- Closes the drive of a small solar toy from above, and keeps dust and loose leads out of the gears.
- Datum: motor axis, which lies in the flat split plane. "Along" is measured from the can's front face toward the gears.
- Motor: can 24.4 mm diameter, 12.3 long; front boss 6 diameter, 1.2 high. It must not turn under 0.55 mN·m. A 2 mm foam pad against the can is to be squeezed by about 30%.
- Half-seats below the split: a saddle wall at -9.5 to -8.3 along, gearbox walls at 0.1 to 1.3 and from 8.8.
- Gear pin: 2 mm, 10 aft, in the split plane, to 10.6 along. Wheels of 15.7 diameter turn on it and 18.7 aft, 5 below.
- Screw bosses, for 2 x 6 screws: 19.3 ahead and 23.2 aft, at -4.3 along.
- A screw head hangs 16.1 above the split, over the can.
- 60,000 a year.

The screw head over the can leaves 16.1 mm. I give the dome an inner radius of 13.6 mm and a 1.2 mm wall, so it ends at 14.8 mm and stays 1.3 mm clear. The can's radius is 12.2 mm, so the gap is 1.4 mm. That squeezes a 2 mm pad by 30%, and the pad's grip keeps the can from turning.

The dome's end walls carry the upper half-seats for the can and its front boss. A lower hood covers the gears. Its roof is 8.3 mm above the split inside, and the wheel on the pin reaches 7.85 mm. Where the pin ends, a thicker boss on the outer wall closes over it.

Two flat ears, 1.2 mm thick and 6.5 mm wide, run from the dome out to the two screws. With a flat underside and drafted walls, the ABS moulding leaves a plain two-part mould.

The part in build123d (millimetres):

```python
"""Motor cover, drawn in its place in the vehicle: X points aft, Y along the motor toward the gears, Z up.
The motor axis lies at X 25.34, Z 19.5, and the can's front face at Y 0.8."""

import math
from build123d import *

WALL = 1.2
RIB_DRAFT = 0.6  # ribs, bosses and bores
RIB_LEAN = math.tan(math.radians(RIB_DRAFT))
CLEAR_D = 2.3
FAR = 120  # beyond every piece
AXLE_X = 44
TYRE_R = 14.5
AXLE_Z = TYRE_R
PIN_SEAT_D = 2.1
MOTOR_D = 24.4
MOTOR_BOSS_D = 6
MODULE = 0.5
PINION_TEETH = 10
WHEEL_TEETH = 30
CENTRES, IDLER_ANGLE = MODULE * (PINION_TEETH + WHEEL_TEETH) / 2, 30
IDLER_X, DECK_Z = AXLE_X - CENTRES * math.cos(math.radians(IDLER_ANGLE)), AXLE_Z + CENTRES * math.sin(math.radians(IDLER_ANGLE))
MOTOR_X = IDLER_X - CENTRES
MOTOR_Y = 0.8
GEAR_Y = MOTOR_Y + 0.1 + WALL
GEAR_ROOM = 7.5
PIN_L = 10.5
PIN_BOSS_W = 4.2
PIN_BOSS_T = 2.8
PAD_GAP = 1.4
SADDLE_Y, CRADLE_R = MOTOR_Y - 9.5, MOTOR_D / 2 + PAD_GAP
COVER_SCREWS, COVER_EAR_T, COVER_EAR_W = [(6, -3.5), (48.5, -3.5)], WALL, 6.5
HOOD_X, HOOD_Z = (20.3, 52), 29  # the cover over the gears


def rib(x0, x1, y0, y1, tip, root, lean=RIB_LEAN):
    """A wall or block of these sizes at its tip, drafted toward its root."""
    with BuildPart() as solid:
        for z, grow in ((tip, 0), (root, 2 * abs(root - tip) * lean)):
            with BuildSketch(Plane.XY.offset(z)):
                with Locations(((x0 + x1) / 2, (y0 + y1) / 2)):
                    Rectangle(abs(x1 - x0) + grow, abs(y1 - y0) + grow)
        loft(ruled=True)
    return solid.part


def bar(x, z, d, y0, y1):
    """A cylinder that lies across the vehicle."""
    return Solid.make_cylinder(d / 2, abs(y1 - y0), Plane((x, min(y0, y1), z), x_dir=(1, 0, 1), z_dir=(0, 1, 0)))


def drive_seats():
    """What the gearbox's two halves close on: the motor's can and boss, and the gear pin."""
    return [bar(MOTOR_X, DECK_Z, MOTOR_D + 0.2, SADDLE_Y - 1, SADDLE_Y + WALL + 1), bar(MOTOR_X, DECK_Z, MOTOR_BOSS_D + 0.1, MOTOR_Y - 1, GEAR_Y + 1),
            bar(IDLER_X, DECK_Z, PIN_SEAT_D, MOTOR_Y - 1, MOTOR_Y + PIN_L + 0.3)]


def pin_boss(tip, root):
    """Thickens the gearbox's outer wall round the end of the gear pin."""
    outer = GEAR_Y + GEAR_ROOM
    return rib(IDLER_X - PIN_BOSS_W / 2, IDLER_X + PIN_BOSS_W / 2, outer + WALL / 2, outer + PIN_BOSS_T, tip, root)


def cover_dome(r, y0, y1):
    with BuildPart() as dome:
        add(bar(MOTOR_X, DECK_Z, 2 * r, y0 - 1, y1 + 1))
        add(rib(-FAR, FAR, y0 + r * RIB_LEAN, y1 - r * RIB_LEAN, DECK_Z + r + 1, DECK_Z), mode=Mode.INTERSECT)
    return dome.part


def cover_hood(wall, y0, y1):
    (x0, x1), top = (HOOD_X[0] + wall, HOOD_X[1] - wall), HOOD_Z - wall
    with BuildPart() as hood:
        with BuildSketch(Plane.XZ) as side:
            Polygon((x0, DECK_Z), (x1, DECK_Z), (x1 - 0.2, DECK_Z + 3.5 - wall / 2), (IDLER_X + 6 - wall / 3, top), (x0 + 0.3, top), align=None)
            fillet(side.vertices().filter_by_position(Axis.Y, DECK_Z + 1, FAR), 3 - wall)
        extrude(amount=FAR, both=True)
        add(rib(-FAR, FAR, y0 + 0.1, y1 - 0.1, top + 1, DECK_Z), mode=Mode.INTERSECT)
    return hood.part


def cover_room():
    with BuildPart() as room:
        add([cover_dome(CRADLE_R, SADDLE_Y + WALL, GEAR_Y - WALL), cover_hood(WALL, GEAR_Y, GEAR_Y + GEAR_ROOM)])
        add(drive_seats())
    return room.part


(x0, y), (x1, _) = COVER_SCREWS
with BuildPart() as cover:
    with BuildSketch(Plane.XY.offset(DECK_Z)):
        with Locations(((x0 + x1) / 2, y)):
            SlotCenterToCenter(x1 - x0, COVER_EAR_W)
        with Locations(*COVER_SCREWS):
            Circle(CLEAR_D / 2, mode=Mode.SUBTRACT)
    extrude(amount=COVER_EAR_T)
    add([cover_dome(CRADLE_R + WALL, SADDLE_Y, GEAR_Y), cover_hood(0, GEAR_Y - WALL, GEAR_Y + GEAR_ROOM + WALL), pin_boss(DECK_Z + PIN_BOSS_W / 2, DECK_Z)])
    add(cover_room(), mode=Mode.SUBTRACT)

result = cover.part
```
